This cover closes the bearing chamber under a vacuum pump, holds the oil store and comes off every few years for service. With the base's underside as zero and heights upward, it fits a recess 64.4 mm wide and 4 mm deep with three M3 threads 26.5 mm from the axis, followed by a 42 mm bore up to a bearing holder at 10.5 mm. It must hold a stack of oil-soaked felts, 34 mm in diameter and 8 mm high, against that holder, and clear a spinning nut, 9.2 mm wide at its end, which is at 4 mm. Outside is air at 1 bar, inside is vacuum.

Felts and seal should come out together, so the cover is a cup turned from 6061-T6. Its floor is 2.5 mm thick and clears the nut by 1.5 mm. The cup is 7.5 mm deep and the felts 8 mm, so they stand 0.5 mm proud and are held against the bearing holder.

Air pressure bends the floor with about 1.25 x 0.1 x (17 / 2.5)² = 5.8 MPa, which is little. It also pushes the cover inward, so three countersunk M3 screws are enough.

A groove around the cup, 1.5 mm deep, squeezes a 2 mm O-ring by 25% in the 42 mm bore. The wall behind it is 2.5 mm.

After years in place the ring sticks. Two M4 threads in the rim, outside the seal, let screws push the cover out.

CAD program (CadQuery, mm):

```python
"""Bearing cover."""

import cadquery as cq

SLIP = 0.04
COVER_R, COVER_T, COVER_H, COVER_FLOOR, CUP_R, COVER_BOLT_R = 32, 4, 10, 2.5, 21, 26.5
FELT_R = 17
SEAL_DEEP = 1.5
COVER = [(COVER_R, 0), (COVER_R, COVER_T), (CUP_R - SLIP, COVER_T), (CUP_R - SLIP, COVER_H - 0.5), (CUP_R - 0.5, COVER_H)]
COVER_CUP = [(0, COVER_FLOOR), (FELT_R, COVER_FLOOR), (FELT_R, COVER_H)]
COVER_GROOVE = (CUP_R - SEAL_DEEP, COVER_T + 1.5, 3)


def groove(root, low, width, mouth):
    return cq.Workplane("XY", origin=(0, 0, low)).circle(mouth).circle(root).extrude(width)


result = (
    cq.Workplane("XZ")
    .polyline([(0, 0), *COVER, *COVER_CUP[::-1]])
    .close()
    .revolve(360, (0, 0), (0, 1))
    .cut(groove(*COVER_GROOVE, CUP_R))
    .faces("<Z")
    .workplane(origin=(0, 0, 0))
    .polarArray(COVER_BOLT_R, 0, 360, 3)
    .cskHole(3.4, 6.8, 90)
    .faces("<Z")
    .workplane(origin=(0, 0, 0))
    .polarArray(COVER_BOLT_R, 90, 360, 2)  # M4 jacking threads, outside the seal
    .hole(4)
)
```
